The black bonnet of our cart looks heavy, and styling wants a silver panel on its left shoulder. 200 a year; the right one will be mirrored from yours.

x is outward from the cart's middle, y rearward, z from the floor. The bonnet's skin passes through these points (x, z):
- y = 60: (55, 291), (98, 288), (117, 281), (138, 266)
- y = 130: (55, 296), (98, 291), (121, 284), (147, 268)
- y = 210: (55, 295), (98, 290), (124, 283), (152, 267)
- y = 290: (55, 290), (98, 285), (124, 278), (152, 263)

The nose is a nearly flat face, leaning back 7.5°, with its upper edge rounded to 5.5 mm. It stands at y = 8 in the cart's middle at z = 244, and is bowed to a radius of 690 mm: at x = 81 it lies about 5 mm farther back, at x = 135 about 13 mm. A styling groove ends at x = 66; leave it free. The bonnet must get no holes for the panel. Formed bonnets vary by a few tenths at the nose. It carries no load, but gets wiped and brushed by sleeves.

The panel has to follow a double-curved skin closely, and 200 a year don't pay for a mould. I print it in resin, which gives a fine surface, and paint it silver.

It is a shell 1.2 mm thick, offset from the bonnet by 0.2 mm for the mounting tape that holds it without holes. That keeps it flat to the eye, with little edge for a sleeve to catch.

In plan it starts at x = 81, well clear of the groove. It is about 60 mm wide near the nose and narrows to a blunt tip at y = 310, so it looks like a line running back. At the nose it turns down over the edge as far as z = 255, which hides its front end.

The nose is where bonnets vary. There I give 0.4 mm of extra play, and a smaller inner radius than the bonnet's edge. The panel then seats on the top, where the tape holds it, and doesn't ride on the corner.

The part in CadQuery (millimetres):

```python
"""Left accent."""

import math
import cadquery as cq

NOSE_Y = 8
NOSE_R = 690
NOSE_DRAFT = 7.5
TRIM_Z = 244
SHROUD_ROWS = {  # y: half a section as (x, z), from the crown outward
    -5: [(0, 284), (55, 284), (98, 283), (113, 278), (128, 262), (139, 246), (144, 230), (149, 190)],
    60: [(0, 292), (55, 291), (98, 288), (117, 281), (138, 266), (152, 251), (159, 233), (165, 190)],
    130: [(0, 297), (55, 296), (98, 291), (121, 284), (147, 268), (163, 250), (170, 230), (175, 190)],
    210: [(0, 297), (55, 295), (98, 290), (124, 283), (152, 267), (169, 248), (176, 228), (181, 190)],
    290: [(0, 292), (55, 290), (98, 285), (124, 278), (152, 263), (170, 245), (177, 225), (182, 190)],
    360: [(0, 285), (55, 283), (96, 277), (122, 269), (150, 255), (170, 239), (180, 220), (187, 190)],
    420: [(0, 277), (52, 275), (92, 268), (118, 259), (148, 246), (178, 232), (200, 214), (212, 190)],
    480: [(0, 266), (50, 263), (86, 256), (112, 247), (145, 238), (182, 229), (205, 213), (216, 190)],
    545: [(0, 251), (48, 248), (82, 242), (108, 234), (138, 225), (165, 215), (185, 203), (196, 186)],
    605: [(0, 230), (45, 228), (76, 222), (100, 215), (124, 206), (144, 198), (160, 189), (170, 176)],
    665: [(0, 192), (42, 190), (70, 185), (90, 179), (108, 172), (124, 165), (136, 158), (146, 148)]}
ACCENT_T = 1.2
ACCENT_LOW = 255
ACCENT_EDGE = 4
ACCENT_PLAY = 0.4
TAPE = 0.2
ACCENT_PLAN = [(81, 0), (150, 0), (142, 40), (133, 100), (117, 200), (96, 304), (81, 310)]


def shroud_loft(inset):
    """The bonnet through its sections, moved inward square to the surface by inset."""
    net = [[cq.Vector(s * x, y, z) for s, half in ((-1, row[:0:-1]), (1, row)) for x, z in half] for y, row in SHROUD_ROWS.items()]
    count = list(range(len(net[0])))
    along = [cq.Edge.makeSpline(list(line), parameters=list(SHROUD_ROWS)) for line in zip(*net)]
    wires = []
    for y, row in zip(SHROUD_ROWS, net):
        across = cq.Edge.makeSpline(row, parameters=count)
        normals = [
            across.tangentAt(i, mode="parameter").cross(line.tangentAt(y, mode="parameter")).normalized()
            for i, line in zip(count, along)
        ]
        points = [p - cq.Vector(n.x, 0, n.z) * (inset / (n.x**2 + n.z**2)) for p, n in zip(row, normals)]
        wires.append(cq.Wire.assembleEdges([
            cq.Edge.makeSpline(points, parameters=count),
            cq.Edge.makeLine(points[-1], points[0]),
        ]))
    return cq.Solid.makeLoft(wires)


def bonnet(inset, edge, ahead):
    """The loft with its flat, slightly bowed nose."""
    lean, low = math.tan(math.radians(NOSE_DRAFT)), 140
    r = NOSE_R - inset + (TRIM_Z - low) * lean
    cone = cq.Solid.makeCone(r, r - 170 * lean, 170, pnt=cq.Vector(0, NOSE_Y + NOSE_R - ahead, low))
    return (
        cq.Workplane(obj=shroud_loft(inset))
        .intersect(cq.Workplane(obj=cone))
        .faces("%CONE")
        .edges()
        .filter(lambda e: e.BoundingBox().zmax > TRIM_Z)
        .fillet(edge - inset)
    )


def make_left_accent():
    """A thin trim panel that caps the bonnet's shoulder; it has play at the nose and its edge, so that it seats on top."""
    zone = cq.Workplane("XY", origin=(0, 0, ACCENT_LOW)).polyline(ACCENT_PLAN).close().extrude(60)
    return (
        bonnet(-TAPE - ACCENT_T, ACCENT_EDGE, ACCENT_PLAY)
        .intersect(zone)
        .cut(bonnet(-TAPE, ACCENT_EDGE, ACCENT_PLAY))
    )


result = make_left_accent()
```
